When a welding robot is hired out without a wire feeder on its arm, the hose outlet in the arm's side has to be shut. The outlet is a 22 x 126 mm window with 8 mm corners in a flat aluminium cover. From the window's centre, with y along its length, the cover has M3 threads at (0, 73), (-11, -73) and (11, -73). The cover's own edge runs close by, so stay within 20 mm of the long centreline. Nothing thicker than 1 mm may get in. The lid is taken off and refitted by hire staff, sees spatter and knocks, and is needed 500 times a year.

A flat lid lying on a flat cover closes the window without a gasket at this level of protection. I cut it by laser from 2 mm 5052 sheet, tumble it so hire staff don't meet a sharp edge, and paint it.

At 36 x 162 mm it overlaps the window by 7 mm along each side and 18 mm at each end, and it stays 2 mm inside the allowed width. The corners have a 5 mm radius.

The three 3.4 mm holes follow the threads, one at the top and two at the bottom. Turned end for end, the lid doesn't match, which shows at once which way up it goes. The nearest hole edge is 5.3 mm from the lid's edge, so a knocked lid won't tear out at its screws.

The part in FreeCAD (millimetres):

```python
"""Hatch."""

import FreeCAD as App
import Part
from FreeCAD import Vector

CLEAR = {3: 3.4, 4: 4.5, 5: 5.5, 6: 6.6, 8: 9, 10: 11}


def rounded(w, h, r, thickness):
    box = Part.makeBox(w, h, thickness, Vector(-w / 2, -h / 2, 0))
    corners = [e for e in box.Edges if e.BoundBox.ZLength > thickness / 2]
    return box.makeFillet(r, corners)


HATCH_SIZE = (36, 162)
HATCH_THICKNESS = 2
HATCH_POINTS = [(0, 73), (-11, -73), (11, -73)]

plate = rounded(*HATCH_SIZE, 5, HATCH_THICKNESS)
holes = [
    Part.makeCylinder(CLEAR[3] / 2, HATCH_THICKNESS + 2, Vector(x, y, -1))
    for x, y in HATCH_POINTS
]

result = plate.cut(holes)
Part.show(result)
```
